In a vehicle's linear actuator, a wrap spring in a fixed sleeve stops the ball screw when power is off. This part links screw and spring. Lengths run from its front end, angles from the screw's key.

- Screw: 12 mm journal. The key is 4 mm wide, stands out 1.5 and lies at 5.25 to 25.25 mm.
- Washers 12.1 x 22 mm clamp it, 30.5 mm apart, with up to 18,000 N.
- Spring: 42 mm inside. Two tangs, 3 mm wide, lie parallel to the rays at ±60° and 3 mm inside them, between 0.95 and 21.8 mm. They end 13.6 mm from the axis.
- Holding: 14.3 N m from the screw must push one tang away from the other.
- Driving: a gear's claw pushes one tang toward the other and so turns this part. The tangs need 15° of room to close.
- Gear and claw turn on this part with a 20 mm bore. The gear's toothed disc starts at 22.5 mm.
- Greased, -40 to +85 °C.
- 20,000 a year.

The hub is a spacer under thrust, a journal for the gear and a cam for the spring. All its outlines run along one axis, so it is pressed from steel powder, hardened, and ground in the bore. At 20,000 a year the press tool pays.

- **Barrel:** 19.88 mm across, which gives the gear 0.12 mm of play, and 30.5 long. Its end face carries 18,000 / 188 mm² = 96 MPa.
- **Keyway:** 14.3 N m at 6 mm radius is 2,380 N. On 1.5 x 16 mm of straight key flank that is 99 MPa. Outside the keyway's corners 1.9 mm of wall remains.
- **Lobe:** it fills the space between the tangs, less 15°. Each flank meets its tang flat. The free angle lets the tangs close and wind the coil smaller; the pushed tang then carries the hub round by the lobe.
- **Lobe size:** 41 mm across, 0.5 clear of the coil all round. It runs from 0.7 to 22.3 mm, past both tangs and 0.2 short of the gear's disc.

The model, in FreeCAD:

```python
"""Brake hub."""

import FreeCAD as App
import Part
from FreeCAD import Vector
from math import cos, radians, sin, sqrt

PLATE_Z = -20
BEARING_Z = 15.5
WASHER_T = 2.5
HUB_D = 20
HUB_PLAY = 0.12
HUB_BORE = 12.02
HUB_Z, HUB_L = PLATE_Z + WASHER_T, BEARING_Z - PLATE_Z - 2 * WASHER_T  # between two washers; the front one stops the ball nut
WIRE_W = 3
TANG_ANGLE = 60
TANG_BEND = 3
LOBE_D = 41
CLAW_L = 21.8
LOST_MOTION = 15
OUTPUT_Z = 5
SCREW_KEY = (4, 20, 2.5, 1.8)
LOBE_Z = OUTPUT_Z - CLAW_L - HUB_Z
END_PLAY = 0.2


def polar(r, angle):
    return Vector(r * cos(angle), r * sin(angle), 0)


def between_tangs(gap, d, short):
    """The sector between the spring's tangs, gap from their centre lines, and so many degrees short of the front one."""
    first, second = radians(-TANG_ANGLE), radians(TANG_ANGLE - short)
    middle = (first + second) / 2
    apex = polar((TANG_BEND + gap) / sin(second - middle), middle)

    def rim(angle):
        """Where the ray from the apex meets the circle d across."""
        ray = polar(1, angle)
        along = apex.dot(ray)
        return apex + ray * (sqrt(along**2 - apex.dot(apex) + (d / 2) ** 2) - along)

    start, end = rim(first), rim(second)
    return Part.Face(Part.Wire([
        Part.LineSegment(apex, start).toShape(),
        Part.Arc(start, polar(d / 2, middle), end).toShape(),
        Part.LineSegment(end, apex).toShape(),
    ]))


def lobe():
    return between_tangs(WIRE_W / 2 + 0.04, LOBE_D, LOST_MOTION)


def keyed_bore(d, key, deep, height):
    """A bore with a DIN 6885 keyway on +X."""
    bottom = d / 2 + deep
    width = key + 0.04
    keyway = Part.makeBox(key, width, height, Vector(bottom - key, -width / 2, 0))
    corners = [
        e for e in keyway.Edges
        if abs(e.CenterOfMass.x - bottom) < 1e-4 and abs(e.CenterOfMass.z - height / 2) < 1e-4
        and abs(e.Length - height) < 1e-4
    ]
    keyway = keyway.makeFillet(0.2, corners)
    return Part.makeCylinder(d / 2, height).fuse(keyway)


# its lobe opens the spring when the load turns the screw
hub = Part.makeCylinder((HUB_D - HUB_PLAY) / 2, HUB_L)
hub = hub.fuse(lobe().translated(Vector(0, 0, LOBE_Z)).extrude(Vector(0, 0, CLAW_L - END_PLAY)))
hub = hub.cut(keyed_bore(HUB_BORE, SCREW_KEY[0], SCREW_KEY[3], HUB_L)).removeSplitter()

result = hub
Part.show(result)
```
